Slow shaft of a small gearbox, 74 rpm, 300 a year. It carries 0.42 N m in normal running and 3.1 N m stalled.

Everything is measured from the housing's inner floor, outward:
- rear ball bearing, 4 mm bore, from -3 to 1, already pressed into the housing
- teeth of a neighbouring gear wheel, from 5.3 to 7.7, which pass 2.72 mm from this shaft's axis
- driving wheel, 6 mm bore, from 8.1 to 12.7, pressed on
- front ball bearing, 5 mm bore, from 13.1 to 18.1, inner ring 8.5 mm outside; it slides in the cover, which stops it only from moving outward
- output gear, 5 mm bore, from 18.1 to 27.3, removable, held by a 1.5 mm cross pin at 21.7

The output gear's teeth, centred at 25.8, see 30 N sideways, or 220 N stalled. The pin is meant to break at about 4 N m, and the shaft must survive that. The cover with the front bearing's seat is fitted over the shaft and its bearing, and the output gear and its pin after that.

The weakest place in torsion is the pin hole. At 4 N m the 5 mm shaft with its 1.5 mm hole sees about 220 MPa of shear, before the hole's own stress raising. That calls for 42CrMo4 hardened to a tough 40 HRC, so the pin goes first. Stalled, 220 N acting 10.2 mm ahead of the front bearing's middle bends the shaft in that bearing with 2,240 / 12.3 = 180 MPa.

The shaft is turned from both ends, cross-drilled, hardened, and ground on its seats. A 7 mm collar, 0.4 mm wide, separates wheel and front bearing: the wheel is pressed up to it from behind on a 6.02 mm seat, the bearing from in front. It touches only the inner ring.

The tail is 3.996 mm, to enter its bearing by hand, and its shoulder stops 0.1 mm short. The front bearing holds the shaft outward and this shoulder inward, with 0.1 mm of end float between. From the shoulder to the driving wheel the shaft is 4.8 mm, which clears the neighbouring wheel's teeth by 0.32 mm. Ahead of that bearing the shaft drops to 4.98 mm so that the gear slides off.

The part in CadQuery (millimetres):

```python
"""Output shaft. Z runs outward along its axis, and the housing's inner floor lies at z = 18.5 (FLOOR_Z)."""

from math import cos, radians, sin
import cadquery as cq

PRESS = 0.02  # interference in metal
RING_FIT = 0.006  # k5, in a bearing's inner ring
EDGE = 0.3  # lead-in
FINE_EDGE = 0.2
OUTPUT_BEARING = (5, 16, 5, 8.5, 9)  # 625-2RS
TAIL_BEARING = (4, 9, 4, 5.6, 6.1)  # 684
FLOOR_Z = 18.5
COVER_REAR = 32.6
OUTPUT_SEAT_L = 4
TAIL_SEAT_L = 3
WHEEL_W = 1.8
MIDDLE_W = 2.4
FINAL_W = 4.6
WHEEL_GAP = 0.4
FINAL_BORE = 6
END_FLOAT = 0.1
PINION_BUSH_FLANGE = 0.5
WHEEL_Z = [FLOOR_Z + PINION_BUSH_FLANGE + (k + 1) * WHEEL_GAP + k * WHEEL_W for k in range(3)]
FINAL_Z = WHEEL_Z[2] + MIDDLE_W + WHEEL_GAP
GEAR_REAR = 42.8
GEAR_W = 3
GEAR_HUB_D = 8
COLLAR_D = 7
CROSS_PIN_D, CROSS_PIN_Z, CROSS_PIN_ANGLE = 1.5, 40.2, 45  # in a jam it shears, from 4 N m, before any tooth breaks
OUTPUT_D, TAIL_D, TAIL_SHOULDER_D = OUTPUT_BEARING[0], TAIL_BEARING[0] - 0.004, 4.8  # h5: the tail is pushed into its bearing by hand
HUB_START, TAIL_Z = COVER_REAR + OUTPUT_SEAT_L, FLOOR_Z - TAIL_SEAT_L
OUTPUT_BEARING_Z, TAIL_SHOULDER_Z = HUB_START - OUTPUT_BEARING[2], TAIL_Z + TAIL_BEARING[2] + END_FLOAT
END_Z = GEAR_REAR + GEAR_W + 0.3

# The closed half section as (diameter, z), with its chamfers cut
OUTPUT_SHAFT = [
    (0, TAIL_Z),
    (TAIL_D - 2 * EDGE, TAIL_Z),
    (TAIL_D, TAIL_Z + EDGE),
    (TAIL_D, TAIL_SHOULDER_Z),
    (TAIL_SHOULDER_D, TAIL_SHOULDER_Z),
    (TAIL_SHOULDER_D, FINAL_Z),
    (FINAL_BORE + PRESS - 2 * FINE_EDGE, FINAL_Z),
    (FINAL_BORE + PRESS, FINAL_Z + FINE_EDGE),
    (FINAL_BORE + PRESS, FINAL_Z + FINAL_W),
    (COLLAR_D, FINAL_Z + FINAL_W),
    (COLLAR_D, OUTPUT_BEARING_Z),
    (OUTPUT_D + RING_FIT, OUTPUT_BEARING_Z),
    (OUTPUT_D + RING_FIT, HUB_START - 0.2),
    (OUTPUT_D - 0.02, HUB_START),
    (OUTPUT_D - 0.02, END_Z - EDGE),
    (OUTPUT_D - 0.02 - 2 * EDGE, END_Z),
    (0, END_Z),
]

shaft = (
    cq.Workplane("XZ")
    .polyline([(d / 2, z) for d, z in OUTPUT_SHAFT])
    .close()
    .revolve(360, (0, 0), (0, 1))
)

cross_pin_plane = cq.Plane(
    origin=(0, 0, CROSS_PIN_Z),
    xDir=(0, 0, 1),
    normal=(cos(radians(CROSS_PIN_ANGLE)), sin(radians(CROSS_PIN_ANGLE)), 0),
)
cross_pin_hole = cq.Workplane(cross_pin_plane).circle(CROSS_PIN_D / 2).extrude(GEAR_HUB_D / 2, both=True)

result = shaft.cut(cross_pin_hole)
```
